This contact joins the minus end of a battery holder to its lead. It lies flat on the inside of an end wall, under a conical spring. One a car, 10,000 a year.

Take the spring's axis as datum. A 3 mm eyelet rivet on that axis holds spring and contact to the wall. The spring's base is 11.9 mm across, and it presses with up to 13 N. The holder's floor is 9.3 mm below the axis and 2 mm thick; a slot through it, 6.7 mm wide and 1.5 mm across, is there to stop the contact from turning.

The lead, with a core of about 0.7 mm, enters through the wall 7.3 mm below the axis and 7 mm toward the holder's middle, and is soldered on. The plus contact lies beyond a plastic divider whose face is 9.3 mm from the axis on that side. The current is up to 4.6 A.

The contact is flat, so it is stamped in one piece from 0.3 mm brass strip, which conducts, solders and rivets well.

A round seat, 12 mm across, lies under the whole base of the spring, with a 3.1 mm hole for the eyelet. One rivet alone would let the contact swing when someone tugs the lead. So a leg 6.4 mm wide runs down from the seat and ends in a toe that stands 1.4 mm deep in the floor's slot. With 0.3 mm of play it can hardly turn.

An ear reaches sideways from the leg to the lead's hole, so the core goes straight through a 1 mm hole and is soldered there. The ear is 3.2 mm wide. Its section of about 1 mm² carries 4.6 A without noticeable heat. It ends 8.6 mm from the axis, 0.7 mm short of the divider, so it can't touch the plus side.

CAD program (CadQuery, mm):

```python
"""Spring tag."""

import cadquery as cq

CELL_D = 18.6
CELL_PITCH = 20
HOLDER_FLOOR = 2
CELL_Z = HOLDER_FLOOR + CELL_D / 2
EYELET_D = 3
STRIP_T = 0.3
STRIP_W = 6.4
SPRING_SEAT_D = 12
TAG_TOE = 0.6
TAG_EAR = 3.2
TAG_HOLE = 1
LEAD_Y = 3
LEAD_Z = 4
TAG_EAR_AT = (CELL_Z - LEAD_Z, CELL_PITCH / 2 - LEAD_Y)


def tag_plate(seat, side):
    """x runs down from the eyelet to the toe, which stands in the floor and keeps the tag from turning; the lead is soldered through the ear."""
    down, reach = TAG_EAR_AT
    strip = (
        cq.Workplane("XY")
        .center((CELL_Z - TAG_TOE - 1) / 2, 0)
        .rect(CELL_Z - TAG_TOE + 1, STRIP_W)
        .extrude(STRIP_T)
        .edges("|Z")
        .fillet(0.5)
    )
    spring_seat = cq.Workplane("XY").circle(seat / 2).extrude(STRIP_T)
    ear = (
        cq.Workplane("XY")
        .center(down, side * reach / 2)
        .slot2D(reach + TAG_EAR, TAG_EAR, 90)
        .extrude(STRIP_T)
    )
    eyelet_hole = cq.Workplane("XY").circle(EYELET_D / 2 + 0.05).extrude(STRIP_T)
    lead_hole = (
        cq.Workplane("XY")
        .center(down, side * reach)
        .circle(TAG_HOLE / 2)
        .extrude(STRIP_T)
    )
    return strip.union(spring_seat).union(ear).cut(eyelet_hole).cut(lead_hole)


result = tag_plate(SPRING_SEAT_D, -1)
```
